- Job: catch the water, circle the shaft of a small spinner lure, and flash as it turns.
- Hangs on: a U-shaped carrier of round 0.8 mm wire that turns on the shaft. The blade is threaded over one of the carrier's flat ends, 1.57 mm wide and 0.32 mm thick. Between the top of the U and the shaft there is 2.7 mm of room.
- Datum: the hinge on the carrier, about 3 mm off the shaft. Measured back along the shaft, a body 6.7 mm across lies from 7 to 26 mm, and the hook points begin at 39 mm.
- Room: no more than 35 mm behind the hinge, to stay off the hook points.
- Motion: steady spin at 0.4 to 1.0 m/s, standing 30 to 45 degrees off the shaft.
- Load: water drag of about 0.2 N, and knocks on stones.
- Fresh water, some salt.
- Yearly need: 300,000.

A thin cupped sheet does this job, and 300,000 a year suits press tools. The blade is 0.4 mm brass C260 strip, nickel plated for flash. All five holes are pierced while the strip is flat, then the oval is blanked and domed in one stroke.

It measures 28.5 by 13.9 mm and reaches 26.2 mm behind the mounting hole, well short of the hook points. The dome is 1.45 mm high over a width of about 12 mm. That stretches the brass by roughly 8/3 × (1.45 / 12.1)² = 4 %, which it takes easily. A flat rim all round is left for the tool to hold.

The mounting hole is 2.4 mm, so the 1.57 mm carrier end passes and the blade swings freely. The 1.1 mm of metal in front of it fits the 2.7 mm gap inside the U.

Four 1.7 mm holes along one side make the drag uneven, to help the blade start; that is still to be tested.

CAD program (CadQuery, mm):

```python
"""Blade."""

import cadquery as cq

BLADE_L, BLADE_W, BLADE_T, BLADE_NOSE, MOUNT_D = 28.5, 13.9, 0.4, 2.3, 2.4
BLADE_EDGE = ((-BLADE_NOSE, 0), (-1.7, 1.5), (0, 3.2), (4.5, 5.8), (11, BLADE_W / 2), (18, 6.5), (23.5, 4.7), (BLADE_L - BLADE_NOSE, 0))
DOME_CROWN = ((1.8, -0.8), (3, 0), (7, 1.15), (12, 1.45), (18.5, 1.25), (23, 0.7), (25.3, 0), (26.8, -0.8))
DOME_SINK, DOME_FOOT_R = 12.0, 1.2  # the crown sweeps round an axis this far under the rim
VENT_D, VENT_X, VENT_PITCH, VENT_Z, VENT_TILT = 1.7, 8.3, 4.25, 0.5, 20  # pierced flat, the vents tilt with the dome
VENTS = [
    cq.Location((VENT_X + i * VENT_PITCH, y, VENT_Z), (1, 0, 0), VENT_TILT)
    for i, y in enumerate((-4.6, -4.7, -4.5, -3.5))
]


def blade_outline():
    edge = [*BLADE_EDGE, *[(x, -y) for x, y in BLADE_EDGE[-2:0:-1]]]
    return cq.Workplane("XY").spline(edge, periodic=True, makeWire=True)


def blade_form(under=0.0):
    """All that lies below the blade's face, or below a skin so far under it: a flat with the dome on it."""
    crown = cq.Edge.makeSpline([cq.Vector(x, z, 0) for x, z in DOME_CROWN])
    skin = []
    for i in range(13):
        point, along = crown.positionAt(i / 12), crown.tangentAt(i / 12)
        skin.append((point.x + along.y * under, point.y - along.x * under))

    # the profile lies on its side and sweeps half a turn over the top
    dome = (
        cq.Workplane("XY", origin=(0, DOME_SINK, -DOME_SINK))
        .spline(skin)
        .lineTo(skin[-1][0], -DOME_SINK)
        .lineTo(skin[0][0], -DOME_SINK)
        .close()
        .revolve(180, (0, -DOME_SINK), (1, -DOME_SINK))
    )
    form = (
        cq.Workplane("XY", origin=(BLADE_L / 2 - BLADE_NOSE, 0, -under))
        .rect(2 * BLADE_L, 2 * BLADE_W)
        .extrude(under - DOME_SINK)
        .union(dome)
    )
    flat = form.faces("|Z").faces(">Z").val()
    return form.newObject(flat.innerWires()[0].Edges()).fillet(DOME_FOOT_R + under)


blade = (
    blade_outline()
    .moveTo(0, 0)
    .circle(MOUNT_D / 2)
    .extrude(DOME_SINK / 2, both=True)
    .intersect(blade_form())
    .cut(blade_form(BLADE_T))
)
for vent in VENTS:
    blade = blade.cut(cq.Workplane(cq.Plane(vent)).circle(VENT_D / 2).extrude(DOME_SINK / 2, both=True))

result = blade
```
